Design the fixed half of a drone arm's folding joint. Datum: the level M5 pivot bolt; x runs outward, and the arm's axis lies 27 mm above.

- Inboard: an aluminium octagonal tube, 35 mm across flats, ending at x = 3. It has M3 threads in both sides at x = -51 and -21, and on top at -60 and -30.
- Outboard: the moving half has a round end face, 38.4 mm across, which meets yours at x = 36. Its link, 20 mm wide, runs from the bolt to that face, where it rises to 2 mm below the arm's axis. It swings down to 92°, where its heel needs a stop.
- Lock: a nut with an M42 x 3 thread, its mouth at x = 20 when tight.
- Inside: two 4.5 mm wires and a 2 mm lead.

The rotor lifts 90 N, 371 mm beyond the bolt. Expect spray and dust. Quantity: 12,000 a year.

Lift presses the upper end faces together and pulls on the bolt: 33 N·m over about 45 mm is 740 N. Each pivot boss is 5.8 mm long beside the link, so its bearing stress is 370 / (5 × 5.8) = 13 MPa. PA6-GF30 carries that, and moulding gives socket, barrel and lugs in one piece.

The socket is 41 mm across flats outside. Moulding draft would leave the tube loose, so eight ribs without draft centre it, 0.15 mm clear a side for adhesive. The screws bear on the wider ribs.

The barrel has a 33 mm bore for the wires. Its M42 x 3 thread is turned after moulding, and the pivot holes are reamed in line. A slot 20.4 mm wide underneath lets the link swing. The socket's flat underside stops its heel. Gussets carry the bolt's pull up into the end of the socket, beside the barrel.

The model, in CadQuery:

```python
"""Inner hinge. The origin lies on the arm's axis, 27 above the pivot bolt; x runs outward and z up."""

import math
import cadquery as cq

CORE_DRAFT = 0.6
WALL_FILLET = 1.5
STUB_AF = 35
STUB_END = 334
STUB_BOND = 0.15  # adhesive between the stub and each rib of its socket
PIVOT_R = 331
PIVOT_DROP = 27
HINGE_AF = 41
HINGE_BACK = -68
BUTT_X = 36
PIVOT_D, LINK_HALF, LUG_HALF = 5, 10, 16
SLOT_TOP = -9
SLOT_PLAY = 0.2
LOCK_D = 42
BARREL_BORE = 33
SIDE_SCREWS_X, TOP_SCREWS_X = (-51, -21), (-60, -30)


def slope(angle):
    return math.tan(math.radians(angle))


def polar(r, angle):
    return r * math.cos(math.radians(angle)), r * math.sin(math.radians(angle))


def mirrored(half):
    """A whole outline from its half at +x."""
    return half + [(-x, y) for x, y in reversed(half) if x]


def octagon(across_flats, r):
    corners = [polar(across_flats / 2 / math.cos(math.pi / 8), 22.5 + 45 * k) for k in range(8)]
    return cq.Sketch().polygon([*corners, corners[0]]).vertices().fillet(r)


def strip(a, b, width):
    """The outline of a rib from a to b."""
    a, b = cq.Vector(*a), cq.Vector(*b)
    n = (b - a).normalized().cross(cq.Vector(0, 0, 1)) * (width / 2)
    return [(p.x, p.y) for p in (a + n, b + n, b - n, a - n)]


def peg(at, way, d, length, draft):
    """A round boss of diameter d at its foot."""
    return cq.Solid.makeCone(d / 2, d / 2 - length * slope(draft), length, cq.Vector(*at), cq.Vector(*way))


def stub_socket():
    """The room for the stub and its adhesive."""
    depth = STUB_END - PIVOT_R - HINGE_BACK
    flare = depth * slope(CORE_DRAFT)
    section = octagon(STUB_AF + 2 * (STUB_BOND + 0.05 + flare), WALL_FILLET + flare)
    return cq.Workplane("YZ", origin=(HINGE_BACK, 0, 0)).placeSketch(section).extrude(depth, taper=CORE_DRAFT)


def socket_ribs():
    """A rib without draft on each flat of the socket centres the stub; the screws bear on the wide ones."""
    seat, floor = STUB_AF / 2 + STUB_BOND, STUB_END - PIVOT_R
    section = [(HINGE_BACK, seat + 1), (HINGE_BACK + 2, seat), (floor, seat), (floor, seat + 1)]
    widths = (5, 1.5, 5, 1.5, 3, 1.5, 5, 1.5)
    return [
        cq.Workplane("XZ").polyline(section).close().extrude(w / 2, both=True).rotate((0, 0, 0), (1, 0, 0), 45 * k)
        for k, w in enumerate(widths)
    ]


drilled = True

half, flat = HINGE_AF / 2, HINGE_AF / 2 * slope(22.5)
pivot, middle = (0, -PIVOT_DROP), sum(SIDE_SCREWS_X) / 2

# Octagonal socket, two flanges and the threaded barrel
hinge = (
    cq.Workplane("YZ", origin=(HINGE_BACK, 0, 0))
    .polyline(mirrored([(0, -half), (flat, 0.15 - half), (half, -flat), (half, flat), (flat, half - 0.15), (0, half)]))
    .close()
    .extrude(6 - HINGE_BACK)
)
side_parts = (
    cq.Workplane("XZ")
    .pushPoints([(-5, 0.75), (5.4, 0.75)])
    .rect(3.4, HINGE_AF + 0.5)
    .extrude(half + 0.6, taper=1)
)
run_out = [(x + along, LOCK_D / 2 - depth) for x in (10.5, 14.5) for along, depth in ((-1.3, 0), (-0.5, 1.2), (0.5, 1.2), (1.3, 0))]
barrel = (
    cq.Workplane("XZ")
    .polyline([(6, 0), (6, LOCK_D / 2), *run_out, (BUTT_X - 1, LOCK_D / 2), (BUTT_X, LOCK_D / 2 - 1), (BUTT_X, 0)])
    .close()
    .revolve(360, (0, 0, 0), (1, 0, 0))
)
hinge = hinge.union(barrel)

# Gusseted cheeks and the pivot's bosses
cheek = (
    cq.Sketch()
    .polygon([(-24, -14), (-24, -20), (-3, -35), (6.5, -31), (6.5, -14), (-24, -14)])
    .vertices(cq.selectors.NearestToPointSelector((6.5, -31, 0)))
    .fillet(4)
    .reset()
    .vertices("<Y")
    .fillet(6)
)
side_parts = side_parts.union(cq.Workplane("XZ").placeSketch(cheek).extrude(LINK_HALF + 3.5, taper=1))
for top in ((-19, -12), (-5, -12), (5, -12)):
    side_parts = side_parts.union(
        cq.Workplane("XZ").polyline(strip(pivot, top, 2.8)).close().extrude(LUG_HALF - 1, taper=1)
    )
side_parts = side_parts.union(peg((0, 0, -PIVOT_DROP), (0, -1, 0), 11.6, LUG_HALF, 1))

# Raised diamond round the side screws
diamond = (
    cq.Sketch()
    .polygon([(-27, 0), (0, -8.5), (27, 0), (0, 8.5), (-27, 0)])
    .vertices("<X or >X")
    .fillet(3.6)
    .reset()
    .vertices("<Y or >Y")
    .fillet(6)
)
side_parts = side_parts.union(
    cq.Workplane("XZ", origin=(middle, 0.5 - half, 0)).placeSketch(diamond).extrude(1.3, taper=5)
)
hinge = hinge.union(side_parts).union(side_parts.mirror("XZ"))
for side in (-1, 1):
    hinge = hinge.cut(peg((middle, side * (half + 0.8), 0), (0, -side, 0), 10, 1.2, 10))
    for x in SIDE_SCREWS_X:
        hinge = hinge.cut(peg((x, side * half, 0), (0, side, 0), 5.9, 1, -5))
hinge = hinge.union(
    cq.Workplane("XY", origin=(0, 0, half - 1)).pushPoints([(x, 0) for x in TOP_SCREWS_X]).circle(6.4 / 2).extrude(1.05)
)

# Room for the stub, the cable and the outer half's link
hinge = hinge.cut(stub_socket())
for rib in socket_ribs():
    hinge = hinge.union(rib)
hinge = hinge.cut(peg((BUTT_X, 0, 0), (-1, 0, 0), BARREL_BORE, BUTT_X, 0.6))
hinge = hinge.cut(
    cq.Workplane("XZ")
    .polyline([(-24, -40), (-24, -half), (2, -half), (12.8, SLOT_TOP), (BUTT_X, SLOT_TOP), (BUTT_X, -40)])
    .close()
    .extrude(LINK_HALF + SLOT_PLAY, both=True)
)
hinge = hinge.cut(
    cq.Workplane("XZ", origin=(0, 0, -PIVOT_DROP))
    .circle((PIVOT_D if drilled else PIVOT_D - 0.2) / 2)
    .extrude(half, both=True)
)
if drilled:
    hinge = hinge.cut(
        cq.Workplane("XZ").pushPoints([(x, 0) for x in SIDE_SCREWS_X]).circle(3.4 / 2).extrude(25, both=True)
    )
    hinge = hinge.cut(cq.Workplane("XY").pushPoints([(x, 0) for x in TOP_SCREWS_X]).circle(3.4 / 2).extrude(25))

result = hinge
```
